The two ends of an open AT5 timing belt, 35 mm wide, butt together under a linear axis's carriage, and this part must hold them by their teeth and pass the thrust on. Take x from the butt joint and heights from the belt's land, teeth down. An end pulls with up to 1610 N; the difference between the two, at most 730 N, goes into the carriage. The part lies in a way 36 mm wide in the carriage's keel, whose underside is at -15.9 mm. Two 5 mm pins stand 5 mm out of the keel's floor at x -47.5 and 37.5, and two M4 screws come up through it at -32.5 and 22.5. Separate pads press the belt down from above. Dry hall, 500 a year.

Pretension pulls the two ends apart, so one bar under both keeps that force out of the carriage. Its pins then see only 730 N.

I mill it from 6061-T6 flat bar, 140 x 35 x 8 mm, with 28 straight gaps at 5 mm pitch and the belt's own 50 degree angle. Fourteen teeth hold each end, 1610 / 14 = 115 N a tooth. They should bear 1730 N in all, which is to be tested.

At 8 mm thick, the bar leaves 7.9 mm of keel below it for pins and screw heads. The first pin sits in a round hole and takes the thrust: 730 N / (5 x 5 mm) = 29 MPa. The second sits in a slot 5.5 mm deep, which only keeps the bar in line. Pin seats and M4 threads are centred on gaps, so they take little from the teeth.

The model, in CadQuery:

```python
"""Belt clamp. Lies under fourteen teeth of each end of the belt, its toothed face at z = 0."""

import math
import cadquery as cq

BREAK = 0.3
DOWEL_D = 5
DOWEL_SLOT_W, DOWEL_FLOAT = DOWEL_D + 0.04, 1
AT5_PITCH, AT5_FLOOR, AT5_DEPTH = 5, 2.7, 1.25
FLANK_ANGLE = 25
MAIN_BELT_W = 35
END_TEETH = 14
CLAMP_T = 8
CLAMP_L = 2 * END_TEETH * AT5_PITCH
CLAMP_DOWELS, CLAMP_HOLES = [(-47.5, 0), (37.5, 0)], [(-32.5, 0), (22.5, 0)]
CLAMP_SLOT_DEPTH = 5.5


def gap(back):
    """A tooth gap that reaches from back, outside the line z = 0, to its floor inside it."""
    mouth = AT5_FLOOR / 2 + (AT5_DEPTH + back) * math.tan(math.radians(FLANK_ANGLE))
    return (
        cq.Workplane("XZ")
        .polyline([(-AT5_FLOOR / 2, -AT5_DEPTH), (AT5_FLOOR / 2, -AT5_DEPTH), (mouth, back), (-mouth, back)])
        .close()
        .extrude(MAIN_BELT_W / 2, both=True)
    )


tooth_gap = gap(0.1).val()
gaps = (
    cq.Workplane("XY")
    .rarray(AT5_PITCH, 1, 2 * END_TEETH, 1)
    .eachpoint(lambda loc: tooth_gap.moved(loc))
)
underside = cq.Plane(origin=(0, 0, -CLAMP_T), xDir=(1, 0, 0), normal=(0, 0, -1))

result = (
    cq.Workplane("XY")
    .box(CLAMP_L, MAIN_BELT_W, CLAMP_T, centered=(True, True, False))
    .translate((0, 0, -CLAMP_T))
    .cut(gaps)
)

# M4 tapped holes, with their countersinks
result = (
    result.copyWorkplane(cq.Workplane(underside))
    .pushPoints(CLAMP_HOLES)
    .cskHole(4, 4 + 2 * BREAK, 90)
)

# The hole and the slot for the pair of dowels, each with its lead-in; the slot points at the hole
result = (
    result.copyWorkplane(cq.Workplane(underside))
    .pushPoints(CLAMP_DOWELS[:1])
    .cskHole(DOWEL_D, DOWEL_D + 2 * BREAK, 90)
)
result = (
    result.copyWorkplane(cq.Workplane(underside))
    .pushPoints(CLAMP_DOWELS[1:])
    .slot2D(DOWEL_FLOAT + DOWEL_SLOT_W, DOWEL_SLOT_W)
    .cutBlind(-CLAMP_SLOT_DEPTH)
)
result = (
    result.copyWorkplane(cq.Workplane(underside))
    .pushPoints(CLAMP_DOWELS[1:])
    .slot2D(DOWEL_FLOAT + DOWEL_SLOT_W + 2 * BREAK, DOWEL_SLOT_W + 2 * BREAK)
    .cutBlind(-BREAK, taper=45)
)
```
